Cartons of up to 1 kg slide into a machine from a bench at its right, along a sheet deck on two parallel rails. This job is the rail, 40 a year for 20 machines.

Each rail rests on one stub only. Measured from the stub's centre and top face:
- the stub is 40 mm square, with an M8 thread 23 mm deep in its top;
- the deck sheet lies flat on the rail, 40 mm above the stub;
- inward, a plastic ramp ends 219 mm away, and the gap to it should be small;
- outward, the track should reach about 400 mm, and 450 at most.

The deck may carry a full row of four cartons. Nothing may stand up under the sheet. The outer end is where people walk past, so it gets a standard push-in cap. The rest of the machine's frame is 40 mm slotted profile.

A 40 x 40 slotted profile in 6063-T6 has exactly the height between stub and deck, and it is the stock already sawn for the frame. A few 1 kg cartons on a 400 mm overhang are a light load for it.

The rail is 614 mm long: 217 mm inward of the stub, which leaves 2 mm to the ramp, and 397 mm outward. The cut end takes the standard cap in its corner cavities.

There is a single machined feature, a hole for the M8 bolt 217 mm from the inner end. A 14 mm counterbore goes 13.2 mm down, to the floor of the top slot. The bolt head bears on the solid core there rather than on the slot's thin lips, and it ends about 5 mm below the deck. Under the head lie 26.8 mm of rail, so a 45 mm bolt has 18 mm of thread in the stub.

The model, in CadQuery:

```python
"""Infeed rail, drawn along z from its inner end outward, with its axis on x = y = 0 and its top toward +x.
The stub's centre is at z = 217 and its top face at x = -20. POST_X (the stub), FENCE_RAMP_X and INFEED_X are measured from the machine's middle."""

import cadquery as cq

CLEAR = {3: 3.4, 4: 4.5, 5: 5.5, 6: 6.6, 8: 9}
COUNTERBORE = {3: 6.5, 4: 8, 5: 10, 6: 11, 8: 14}
PROFILE, PROFILE_R, PROFILE_CORE, CORE_FACE = 40, 1.5, 6.8, 6.8
HALF = PROFILE / 2
SLOT_SHAPE = [(4.1, 20), (4.1, 15.5), (6.5, 15.5), (6.5, 18.2), (10.3, 18.2), (10.3, 11.7), (5.4, CORE_FACE)]  # half a slot: across, from the axis
CORNER_VOID = 6.4
CORNER_VOID_AT = 15.1
END_CAP_T = 3
FRAME_W = 740
POST_X = FRAME_W / 2 - HALF
FENCE_RAMP_X = (96, 131)
INFEED_X = (FENCE_RAMP_X[1] + 2, 750 - END_CAP_T)


def span(ends):
    return abs(ends[1] - ends[0])


def profile(length, bolts=()):
    """Frame profile along z, with M8 bolts sunk from +x into the member that butts against -x."""
    body = (
        cq.Workplane("XY")
        .rect(PROFILE, PROFILE)
        .extrude(length)
        .edges("|Z")
        .fillet(PROFILE_R)
    )
    slot = (
        cq.Workplane("XY")
        .polyline(SLOT_SHAPE[::-1] + [(-across, height) for across, height in SLOT_SHAPE])
        .close()
        .extrude(length)
    )
    for i in range(4):
        body = body.cut(slot.rotate((0, 0, 0), (0, 0, 1), 90 * i))
    voids = (
        cq.Workplane("XY")
        .rarray(2 * CORNER_VOID_AT, 2 * CORNER_VOID_AT, 2, 2)
        .rect(CORNER_VOID, CORNER_VOID)
        .extrude(length)
    )
    core = cq.Workplane("XY").circle(PROFILE_CORE / 2).extrude(length)
    body = body.cut(voids).cut(core)
    if bolts:
        body = (
            body.copyWorkplane(cq.Workplane("YZ", origin=(HALF, 0, 0)))
            .pushPoints([(0, z) for z in bolts])
            .cboreHole(CLEAR[8], COUNTERBORE[8], PROFILE - (HALF + CORE_FACE))
        )
    return body


rail = profile(span(INFEED_X), bolts=[POST_X - INFEED_X[0]])

result = rail
```
